A turning nut drives each corner of a robot's lift. Heights are in mm from the underside of the block that holds it.
- Two ball bearings, 20 x 37 x 9, sit in the block at 0 to 9 and 17 to 26. The upper one is to carry the load, which presses down.
- A toothed pulley, bored 20, sits at 36 to 59. Its M4 set screw is at height 40.
- A steel screw, Tr12 x 3, comes in from above without turning. Its lower end is at -4 with the lift down and at 36 with it up.
- The chassis floor is at -23. The beam above comes down to 63.
- Load 720 N, torque up to 3.5 N m, 200 rpm for 4 seconds at a time, greased.
- It must not fall out when the deck is pulled up.
- Needed: 400 a year.

The screw decides where the thread goes. At full lift its end is at height 36, so any thread lower down would be empty. I put 24 mm of Tr12 x 3 at the top, from 35 to 59, and bore the rest to 13 mm to clear the screw.

About 19 mm of full thread stays engaged. Over some 310 mm² of flank, 720 N is 2.3 MPa, easy for greased phosphor bronze. The nut is turned from both ends.

A collar, 25 mm across and 10 mm high, rests on the upper bearing's inner ring and passes the load to it. Its top sets the pulley's height. Below, the nut is 20.01 mm for a press fit in both bearings, and a circlip under the lower one keeps it from lifting out.

A milled flat takes the set screw, so the pulley cannot slip. The thread is chamfered by 2 mm at both ends, which leaves no thin first turn to break off.

The part in FreeCAD (millimetres):

```python
"""Lift nut."""

import math
import FreeCAD as App
import Part
from FreeCAD import Vector


def tan(degrees):
    return math.tan(math.radians(degrees))


THICK = 3
LEAD_IN = 0.5
DECK_Z = 122
SLIP_FIT = 0.03
JOURNAL_FIT = 0.01  # k6 in a bearing's turning inner ring; its outer ring slides in an H7 seat
CLIP = {12: (11.5, 1, 1.1), 20: (19, 1.2, 1.3)}  # DIN 471: groove, thickness, groove width
PULLEY_HUB = 8
PULLEY_L = 23
LEAD = 3
LIFT_BEAM_T = 10
LIFT_BEAM_RECESS = 3
LIFT_BEAM_Z = DECK_Z - THICK - LIFT_BEAM_T
BLOCK_T = 26
BLOCK_Z = 46
SPINDLE_D = 12
SPINDLE_RUN_OUT = -7
NUT_ROOT = 12.5
NUT_ROOT_W = 1.1
NUT_D, NUT_COLLAR_D, NUT_COLLAR_H, NUT_TAIL, NUT_THREAD_L, NUT_BORE, NUT_FLAT, NUT_FLAT_W = 20, 25, 10, 4, 24, 13, 9.2, 6
THREAD_CHAMFER = 2  # 45 degrees, to past the root at both ends of screw and nut, so that no turn runs out to a feather
NUT_COLLAR_Z = BLOCK_T  # over the block's underside
NUT_TOP = NUT_COLLAR_Z + NUT_COLLAR_H + PULLEY_L
NUT_GROOVE_Z = LIFT_BEAM_Z + LIFT_BEAM_RECESS + SPINDLE_RUN_OUT + LEAD / 2 - BLOCK_Z  # half a lead from the screw's groove


def turned(*outline):
    """Revolves an outline of (diameter, z) about z."""
    points = [Vector(-d / 2, 0, z) for d, z in outline]
    half = Part.Face(Part.makePolygon(points + points[:1]))
    return half.revolve(Vector(0, 0, 0), Vector(0, 0, 1), 360)


def trapezoid_thread(shape, root, width, open_to, z0, z1):
    """Cuts a right-hand groove with 30 degree flanks, that wide at the root; it passes +x at z0 and at each lead from there."""
    flare = width / 2 + abs(open_to - root) / 2 * tan(15)
    points = [Vector(root / 2, 0, -width / 2), Vector(open_to / 2, 0, -flare), Vector(open_to / 2, 0, flare), Vector(root / 2, 0, width / 2)]
    section = Part.makePolygon(points + points[:1])
    helix = Part.Wire(Part.makeLongHelix(LEAD, math.ceil((z1 - z0) / LEAD) * LEAD, root / 2, 0))
    thread = helix.makePipeShell([section], True, True)
    return shape.cut(thread.translated(Vector(0, 0, z0)))


def make_lift_nut():
    """z = 0 is the lift block's underside; the thread lies at the top."""
    (groove, _, width), c, d, collar = CLIP[NUT_D], LEAD_IN, NUT_D + JOURNAL_FIT, NUT_COLLAR_Z + NUT_COLLAR_H
    nut = turned((NUT_BORE, -NUT_TAIL), (d - 2 * c, -NUT_TAIL), (d, c - NUT_TAIL), (d, -width), (groove, -width), (groove, 0), (d, 0), (d, NUT_COLLAR_Z),
                 (NUT_COLLAR_D, NUT_COLLAR_Z), (NUT_COLLAR_D, collar), (NUT_D - SLIP_FIT, collar), (NUT_D - SLIP_FIT, NUT_TOP - c), (NUT_D - 2 * c, NUT_TOP),
                 (NUT_BORE, NUT_TOP), (SPINDLE_D - LEAD, NUT_TOP - THREAD_CHAMFER), (SPINDLE_D - LEAD, NUT_TOP - NUT_THREAD_L + THREAD_CHAMFER), (NUT_BORE, NUT_TOP - NUT_THREAD_L))
    nut = trapezoid_thread(nut, NUT_ROOT, NUT_ROOT_W, SPINDLE_D - LEAD - 0.6, NUT_GROOVE_Z - NUT_THREAD_L - 2 * LEAD, NUT_TOP + LEAD)
    flat = Part.makeBox(NUT_D, NUT_D, NUT_FLAT_W, Vector(NUT_FLAT, -NUT_D / 2, collar + PULLEY_HUB / 2 - NUT_FLAT_W / 2))  # for the pulley's set screw
    return nut.cut(flat)


result = make_lift_nut()
Part.show(result)
```
